Each air line of a robot tool changer shuts itself when the tool leaves: a spring lifts a 4 mm steel ball against an O-ring of 3.5 mm bore and 1.5 mm cord. This part holds the ring down and keeps the ball from escaping, at 0.7 MPa. It goes into a reamed hole, 7.2 mm across, with a flat floor 3.4 mm below the coupling face; the reamer may leave the last 0.5 mm of the hole slightly narrower. A 4.3 mm bore with ball and spring continues from the floor. The top 1.3 mm of the hole must stay free for the tool's seal, and a 3 mm nose on the tool comes through to push the ball down. The ring must be renewable. There are six to a changer, 9,000 a year.

At 9,000 a year, with no room for a thread or a key, a pressed ring turned from free-cutting brass is the simplest answer. Nickel plating follows.

It is 2.1 mm high, so it rests on the hole's floor and leaves the top 1.3 mm free. The upper part is 7.24 mm across, a 0.04 mm press. The air lifts it with 41 mm² × 0.7 = 29 N. The lowest 0.5 mm is a 7.15 mm pilot, which starts the seat straight and passes the narrower end of the hole.

From below, a pocket 6.5 mm across and 1.3 mm deep surrounds the O-ring and squeezes it 13 %. Above it the throat is 3.8 mm: too small for the ball, wide enough for the nose, and led in by a 45° mouth of 5 mm. The ledge behind the throat gives a collet puller something to grip when the ring is due.

The model, in CadQuery:

```python
"""Valve seat. Origin: middle of its top face."""

import cadquery as cq

EDGE = 0.3
RECESS_D = 7.2
SEAT_H, SEAT_MOUTH_D, SEAT_THROAT_D = 2.1, 5, 3.8
SEAT_POCKET_D, SEAT_POCKET_H, SEAT_PILOT_D, SEAT_PILOT_L = 6.5, 1.3, 7.15, 0.5
SEAT_PRESS = 0.04

r, mouth, throat, gland = (RECESS_D + SEAT_PRESS) / 2, SEAT_MOUTH_D / 2, SEAT_THROAT_D / 2, SEAT_POCKET_D / 2
pilot, pilot_end = SEAT_PILOT_D / 2, SEAT_PILOT_L - SEAT_H
seat = (
    cq.Workplane("XZ")
    .polyline([
        (mouth, 0), (throat, throat - mouth), (throat, SEAT_POCKET_H - SEAT_H), (gland, SEAT_POCKET_H - SEAT_H),
        (gland, -SEAT_H), (pilot, -SEAT_H), (pilot, pilot_end), (r, pilot_end + EDGE), (r, 0),
    ])
    .close()
    .revolve(360, (0, 0, 0), (0, 1, 0))
)

result = seat
```
